Between the foot and the top plate of a robot's stand, a column must carry a 1,210 kg arm with its 165 kg load. Measured from the floor, the foot's upper face is at 30 mm and the underside of the top plate, 650 × 566 mm, at 552 mm; both plates have a 440 mm hole on the common axis that must stay open for cables. The arm overturns it with up to 20 kN m in any direction and twists it with 11 kN m, and its bending may shift the wrist, 2,650 mm out, by no more than 0.4 mm; 3,000 a year.

Stiffness decides here, not strength. The moment comes from all sides and there is twist as well, so a round pipe suits best, and it should be as wide as the plates allow. It must clear the 440 mm holes and leave room for a weld on a plate 566 mm wide.

Standard pipe of 508 × 12.5 mm does both. Its bore is 483 mm, and 29 mm of plate remains on each side. Its second moment of area is 5.98 × 10⁸ mm⁴, so 20 kN m over 522 mm tilts the top by 0.08 mrad, or 0.2 mm at the wrist. The bending stress is only 20 × 10⁶ / 2.35 × 10⁶ = 9 MPa.

S235 is enough at that stress and welds easily. The piece is sawn square to 522 mm and has no other feature.

The part in build123d (millimetres):

```python
"""Riser column."""

import math
from build123d import *

RISER_HIGH, RISER_PLATE, TOP_T = 580, 30, 28  # the top plate is faced after welding
COLUMN_D = 508
COLUMN_WALL = 12.5


def point(axis, level, spot=(0, 0)):
    u, v = spot
    return Vector({"X": (level, u, v), "Y": (u, level, v), "Z": (u, v, level)}[axis[-1]])


def rounds(corners):
    """Each corner as the start, middle and end of its arc, and the radius, positive where it turns left."""
    arcs = []
    for before, (u, v, *r), after in zip([corners[-1], *corners], corners, [*corners[1:], corners[0]]):
        here = Vector(u, v)
        if not r or not r[0]:
            arcs.append((here, here, here, 0))
            continue
        back, on = (Vector(*before[:2]) - here).normalized(), (Vector(*after[:2]) - here).normalized()
        half = math.acos(back.dot(on)) / 2
        leg, rise = r[0] / math.tan(half), r[0] / math.sin(half) - r[0]
        arcs.append((here + back * leg, here + (back + on).normalized() * rise, here + on * leg, math.copysign(r[0], on.cross(back).Z)))
    return arcs


def outline(plane, corners):
    arcs = rounds(corners)
    with BuildSketch(plane) as sketch:
        with BuildLine():
            for (start, middle, end, r), following in zip(arcs, [*arcs[1:], arcs[0]]):
                if r:
                    ThreePointArc(start, middle, end)
                Line(end, following[0])
        make_face()
    return sketch.sketch


def ring(bore, d, start, end):
    return [(bore / 2, start), (d / 2, start), (d / 2, end), (bore / 2, end)]


axis = "Z"
profile = ring(COLUMN_D - 2 * COLUMN_WALL, COLUMN_D, RISER_PLATE, RISER_HIGH - TOP_T)
spot = (0, 0)

origin, out = point(axis, 0, spot), point(axis, 0, (0, -1))
with BuildPart() as body:
    revolve(outline(Plane(origin, x_dir=out, z_dir=out.cross(point(axis, 1))), profile), Axis(origin, point(axis, 1)))

result = body.part
```
